The last joint of a robot arm drives a tool body that holds a circuit board. This part connects the two, and the board goes in before it is fitted.

Measured from the joint flange's face, toward the tool, with 0° at the locating screw:
- Joint flange: Ø67.86 spigot, reaching 5.3 mm back from its face to a shoulder, with a 1 mm O-ring at its root. Ten M3 screws on Ø58, in steps of 30° without 0° and 180°, reach 4.5 mm past the face.
- The locating screw is M2.5, radial, 2.25 mm back from the face.
- Tool body: end face at 6 mm, Ø74 outside, bore 53. Twelve M2.5 threads, 6.7 mm deep, on Ø61 from 15° in steps of 30°.
- Wires and plugs need a Ø40 opening.
- Twist at a sudden stop: 40 N·m.
- 1,500 needed each year.

Two screw circles only 3 mm apart in diameter have to share one floor. I turn the ring from 6061-T6, drill both patterns and anodise it.

The joint side is a Ø68 socket, 5 mm deep, with a 1.1 mm chamfer at its mouth that squeezes the O-ring. Its floor is 6 mm thick, so the M3 screws find 4.5 mm of thread and end short of the board's room.

The twelve M2.5 screws to the body are countersunk, because the joint's flange seats on the same floor and their heads must not stand above it. They lie midway between the M3 positions. To carry 40 N·m by friction each needs 40 / (12 × 0.0305 × 0.15) = 0.73 kN.

A 1.5 mm register, Ø52.96, centres the ring in the body's bore. The 46 mm opening passes the wires, and a radial M2.5 thread takes the locating screw.

The model, in build123d:

```python
"""Tool ring. The joint flange's face lies at z = -56, and the tool is toward -z."""

import math
from types import SimpleNamespace
from build123d import *

WRIST_OFFSET = 102.5  # forearm to axis 5, and axis 4 to axis 6
PLAY = 0.04  # off a spigot's diameter
LEAD_IN = 0.5
EDGE = 0.3
CLEAR = {2: 2.4, 2.5: 2.9, 3: 3.4, 4: 4.5, 5: 5.5, 6: 6.6, 8: 9}
SINK = 2.24  # ISO 10642 head, in diameters
CIRCLIP = {22: (1.2, 21, 4.2, 2.8, 1.5), 32: (1.5, 30.3, 5.2, 3.6, 2.6)}  # DIN 471: thickness, groove, height of the lugs, width opposite the gap, shaft beyond the groove
PORT_MOUTH = 1.1


def around(count, first=0):
    return [first + k * 360 / count for k in range(count)]


def screws(d, length, circle, angles):
    """A ring of screws: thread, length, bolt circle and angles."""
    return SimpleNamespace(d=d, length=length, circle=circle, angles=angles)


RIM_SLANT = 10
BOARD = 1.6
STANDOFF = 15
READER_STANDOFF = 6
READER_GAP = 1.3  # encoder tracks to their board: a read head of 0.9, and 0.4 of air set by feeler
POLE_PAIR, TRACK_SPACING, TRACK_WIDTH = 2.56, 3.6, 3  # iC-MU: period of the master track, its distance from the nonius track
RING_LIP = 0.8
MOTOR_RING_TRAVEL = 0.5
LINING = 0.5
MAGNET_OVERHANG = 2
LOCATOR_D = 2.5


class Module:
    """The sizes of one joint module, and the stations along its axis that follow from them."""

    def __init__(self, **sizes):
        vars(self).update(sizes)
        self.port_face = self.port_rim - self.recess
        self.face_z = self.port_face - self.offset
        self.flange_z = self.face_z + self.flange_t
        self.locator_z = (self.recess - LEAD_IN) / 2
        self.bearing_z = self.flange_z + self.wrench_gap
        self.carrier_z = self.bearing_z + self.bearing_w
        self.seat_z = self.carrier_z + self.carrier_flange
        self.boss_z = self.carrier_z - self.boss_pocket
        self.floor_z = self.boss_z + self.gear_length
        self.spline_z = self.floor_z - self.spline_w
        self.shaft_z = self.floor_z - 1.5
        self.back_z = self.floor_z + self.floor_t
        self.web_z = self.back_z + 1
        self.seal_z = self.floor_z + 0.5
        self.front_z = self.seal_z + self.front[2] + 1
        self.rotor_z = self.front_z + self.front[2] + 2
        self.stack_z = self.rotor_z + MAGNET_OVERHANG
        self.stop_z = self.stack_z + self.stack
        self.spring_z = self.stop_z + MAGNET_OVERHANG
        self.clutch_z = self.spring_z + self.clutch_spring[1]
        self.star_z = self.clutch_z + self.pressure_t + LINING
        self.star_top = self.star_z + self.star_t
        self.clip_z = self.star_top + LINING + self.pressure_t
        self.clip_top = self.clip_z + CIRCLIP[self.hub_d][0]
        self.rear_z = self.clip_top + CIRCLIP[self.hub_d][4]
        self.deck_z = self.rear_z + 2
        self.washer_z = self.rear_z + self.rear[2]
        self.plate_z = self.deck_z + self.plate_t
        self.reader_z = self.plate_z + READER_STANDOFF
        self.track_z = self.reader_z - READER_GAP
        self.tail_z = self.track_z - RING_LIP - MOTOR_RING_TRAVEL
        self.guide_z = self.tail_z - self.tail[2]
        self.output_track_z = self.reader_z + BOARD + READER_GAP
        self.head_r = round(self.pole_pairs * POLE_PAIR / (2 * math.pi) - TRACK_SPACING / 2, 2)
        self.track_d = round(2 * self.head_r + TRACK_SPACING + TRACK_WIDTH)
        self.board_z = self.plate_z + STANDOFF
        self.post_top = self.board_z + BOARD + self.post
        self.ring_d = self.bearing_d + 2 * self.ring_wall
        self.rim = Plane((0, 0, self.rim_z)).rotated((0, -RIM_SLANT, 0))


SMALL = Module(
    name="Small", joints=(4, 5, 6), offset=WRIST_OFFSET, rated=10, peak=36, speed=180,
    barrel_d=75, nose_d=73.4, nose_z=-42, scallop_z=-25, scallop_r=64, lip_d=78, rim_z=32.5,
    port_d=73, port_rim=51.5, blend=3,
    cap_d=77, bead_d=81, cap_top=63.5, cap_edge=7, facet_at=21, facets=(90, 270),
    cap_screws=screws(3, 6, 59, around(3, 60)), cap_recess=7.5,
    flange_d=71, band_d=73.8, band_z=-50.6,
    recess=5, spigot_d=68, flange_t=7, wrench_gap=4.5, keyhole=7, twist=11, ring_wall=1.5, ring_play=0.3,
    coupling=screws(3, 12, 58, [a for a in around(12) if a % 180]), flange_screws=screws(3, 12, 40, (45, 75, 165, 195, 285, 315)), race_thread=3.6,
    wall=3, cap_wall=2.8, cap_roof=2, sleeve_wall=2.5, window_d=15, window_z=5, port_ring=30,
    bearing_d=68, seat_d=68.02, bearing_w=10, rollers=50, roller=3, pilot_d=28, race_pilot=54, bearing_screws=screws(3, 16, 61, around(8, 22.5)),
    gear_size=14, gear_d=35.6, gear_length=24.5, spline_d=50, spline_w=6, spline_screws=screws(3, 12, 44, around(6)),
    boss_d=26, boss_t=3, boss_pocket=4, clamp_t=1, boss_screws=screws(3, 8, 20, around(10)),
    cam_screws=screws(2.5, 8, 19.5, around(4, 45)), carrier_flange=3, carrier_d=53.2, floor_t=6,
    seal=(24, 32, 4), front=(25, 32, 4), front_name="6705", rear=(20, 27, 4), rear_name="6704", tail=(12, 18, 4), tail_name="6701",
    stator_d=50, stack=14, overhang=4, stator_rim=1.6, gap_d=35, rotor_bore=26, register_d=48, watts=160, amps=3.3,
    hub_d=22, hub_flats=20.4, brake_d=27, pressure_t=0.8, star_t=1.5, tooth=(3.5, 2, 3), clutch_spring=(6.7, 2.7, 32), spring_wire=0.3,
    pin_d=3, pin_r=20.2, knob_d=4.5, solenoid_d=10, solenoid_thread=6, pin_spring=(0.25, 0.35),
    plate_d=67.4, plate_t=5, plate_screws=screws(3, 10, 61, around(4, 45)), notch=12, notch_r=28, bus_angle=22, leads_angle=158,
    tube_d=12, tube_bore=10, tube_flange=24, tube_screws=screws(2, 6, 18, around(4, 45)), bundle=3,
    pole_pairs=32, ring_screw=(2, 4), ring_screw_angle=200, reader_d=50, reader_screws=screws(2.5, 5, 40, (45, 135)), board_d=67, post=6,
    sockets=dict(TB1=(-1.5, -25.5, 90), J1=(6.8, -23, 90), TB2=(2, 18.5, 0), J2=(7, 10.5, 0), J3=(-27.4, 10.25, 90), J4=(-24, -14.5, 270), J5=(-11, 22, 90)),
)
TOOL_D = 74
TOOL_SEAM = -62
TOOL_RING_BORE = 46
TOOL_ROOM = 53
TOOL_SCREWS = screws(2.5, 12, 61, around(12, 15))
DOWN = (Align.CENTER, Align.CENTER, Align.MAX)


class Radius(float):
    """Marks a corner of a profile as rounded; a plain number chamfers it."""


def contour(corners):
    """A turned profile's points (r, z, centre of the arc that leads there) from its corners (diameter, z, chamfer or Radius)."""
    spots, points = [Vector(c[0] / 2, c[1]) for c in corners], []
    for k, (corner, at) in enumerate(zip(corners, spots)):
        if len(corner) == 2:
            points.append((at.X, at.Y, None))
            continue
        back, on = (spots[k - 1] - at).normalized(), (spots[(k + 1) % len(spots)] - at).normalized()
        half, cut, centre = math.acos(back.dot(on)) / 2, corner[2], None
        if isinstance(cut, Radius):
            centre = tuple(at + (back + on).normalized() * (cut / math.sin(half)))[:2]
            cut /= math.tan(half)
        points += [(*tuple(at + back * cut)[:2], None), (*tuple(at + on * cut)[:2], centre)]
    return points


def profile(corners):
    """The half section of a turned piece, to be revolved about Z."""
    points = contour(corners)
    with BuildSketch(Plane.XZ) as half:
        with BuildLine():
            for (r0, z0, _), (r1, z1, centre) in zip(points[-1:] + points, points):
                if centre:
                    middle = (Vector(r0 + r1, z0 + z1) / 2 - centre).normalized() * math.dist((r1, z1), centre) + centre
                    ThreePointArc((r0, z0), middle, (r1, z1))
                else:
                    Line((r0, z0), (r1, z1))
        make_face()
    return half.sketch


def places(ring, z, facing=1):
    """The places of a ring of screws or holes on a face at z that looks up (1) or down (-1)."""
    return [Rot(0, 0, a) * Pos(ring.circle / 2, 0, z) * Rot(0 if facing > 0 else 180, 0, 0) for a in ring.angles]


def drill(spots, d, depth):
    with Locations(*spots):
        Cylinder(d / 2, depth, align=DOWN, mode=Mode.SUBTRACT)


def countersink(spots, d, depth):
    drill(spots, CLEAR[d], depth)
    with Locations(*spots):
        Cone(d / 2, SINK * d / 2, (SINK - 1) * d / 2, align=DOWN, mode=Mode.SUBTRACT)


def tool_ring_profile():
    rim = SMALL.face_z + SMALL.recess
    return [(TOOL_RING_BORE, TOOL_SEAM - 1.5, EDGE), (TOOL_ROOM - PLAY, TOOL_SEAM - 1.5, EDGE), (TOOL_ROOM - PLAY, TOOL_SEAM), (TOOL_D, TOOL_SEAM, EDGE), (TOOL_D, rim, EDGE),
            (SMALL.spigot_d, rim, PORT_MOUTH), (SMALL.spigot_d, SMALL.face_z), (TOOL_RING_BORE, SMALL.face_z, LEAD_IN)]


floor = SMALL.face_z - TOOL_SEAM
with BuildPart() as ring:
    revolve(profile(tool_ring_profile()), Axis.Z)
    drill(places(SMALL.coupling, SMALL.face_z), SMALL.coupling.d, floor)
    countersink(places(TOOL_SCREWS, SMALL.face_z), TOOL_SCREWS.d, floor)
    drill([Location((TOOL_D / 2, 0, SMALL.face_z + SMALL.locator_z), (0, 90, 0))], LOCATOR_D, 4)

result = ring.part
```
